- Keeps a strapped-on battery from sliding on the flat metal top of a small drone.
- Datum: the middle of the plate's top face.
- Two openings in the plate must stay usable for a USB plug and an antenna cable. Each is 15 mm wide at most and runs from 2.2 to 14.5 mm ahead of or behind the middle.
- Strap slots begin 7.6 mm to each side of the middle and widen outward to 10 mm long.
- Screw heads, 3.5 mm across and 0.5 mm proud, stand 18 mm ahead of, behind and to each side of the middle. Farther out, heads of the same width are 1.3 mm proud; the nearest stand 34.5 mm ahead, 34.6 mm behind and 26.5 mm to each side. The battery must not rest on any of them.
- In front, the camera's hood rises above the plate. As the camera tilts up, the hood's rear edge comes back to 27.5 mm ahead of the middle. The battery must clear it.
- Load: an 80 g battery in a 50 g stop, about 40 N, pressing down.
- Outdoor use, damp and dust. 5,000 a year.

Grip and a little height are all that is asked, so this is a thin pressed sheet of natural rubber, stuck to the plate.

It is 1.3 mm thick, which holds the battery 0.8 mm above the four nearest screw heads. The outer heads are as high as the pad, so the battery must lie between them. In front the camera's hood comes nearer still, to 27.5 mm from the middle: centred, the battery may be 55 mm long and 49 mm wide at most. The outline is 36.4 x 22.8 mm. It is notched at both ends round the heads and at both sides round the strap slots. Two openings follow those in the plate but end 1.2 mm sooner, so a plug's corners may press on the rubber. A 4.4 mm strip between them joins the halves.

The grooves leave about 190 mm² in contact, so the crash load presses at only 40 / 190 = 0.2 MPa.

The tread is two sets of crossed grooves at 45°, 0.5 mm wide and 0.3 mm deep, 1.6 mm apart. They give edges that grip in both directions, and they come straight out of the top half of the mould.

CAD program (build123d, mm):

```python
"""Battery pad."""

from math import acos, sin, tan
from build123d import *

PAD_T, PAD_TREAD, PAD_PITCH, PAD_GROOVE = 1.3, 0.3, 1.6, 0.5
PAD_EDGE = [(0, 14.9), (3.3, 18.2), (4.6, 18.2), (11.4, 11.4), (11.4, 4.6), (6.8, 0)]
PAD_EYE = [(3.5, 2.2), (7.5, 6.2), (7.5, 9.5), (3.7, 13.3)]


def flipped(points):
    return [(-p[0], *p[1:]) for p in points]


def both_sides(half):
    """The whole outline from its half on the +x side."""
    return half + flipped([p for p in half[::-1] if p[0]])


def shape(points, plane=Plane.XY):
    """A flat face through corners (a, b) or (a, b, radius)."""
    corners, arcs = [Vector(*p[:2]) for p in points], []
    for k, p in enumerate(points):
        here = corners[k]
        back, on = (corners[k - 1] - here).normalized(), (corners[(k + 1) % len(points)] - here).normalized()
        r, half = p[2] if len(p) > 2 else 0, acos(back.dot(on)) / 2
        arcs.append([here + back * r / tan(half), here + (back + on).normalized() * (r / sin(half) - r), here + on * r / tan(half)] if r else [here])
    edges = []
    for arc, following in zip(arcs, arcs[1:] + arcs[:1]):
        if len(arc) == 3:
            edges.append(Edge.make_three_point_arc(*arc))
        if (following[0] - arc[-1]).length > 1e-6:
            edges.append(Edge.make_line(arc[-1], following[0]))
    face = Face(Wire(edges))
    return plane * (face if face.normal_at().Z > 0 else -face)


def level(z):
    return Plane.XY.offset(z)


with BuildPart() as pad:
    extrude(shape(both_sides(PAD_EDGE + [(x, -y) for x, y in PAD_EDGE[-2::-1]])), amount=PAD_T)
    for way in (1, -1):
        extrude(shape(both_sides([(x, way * y, 1) for x, y in PAD_EYE])), amount=PAD_T, mode=Mode.SUBTRACT)
    for angle in (45, -45):
        with BuildSketch(level(PAD_T).rotated((0, 0, angle))):
            with GridLocations(PAD_PITCH, 0, 20, 1):
                Rectangle(PAD_GROOVE, 50)
        extrude(amount=-PAD_TREAD, mode=Mode.SUBTRACT)

result = pad.part
```
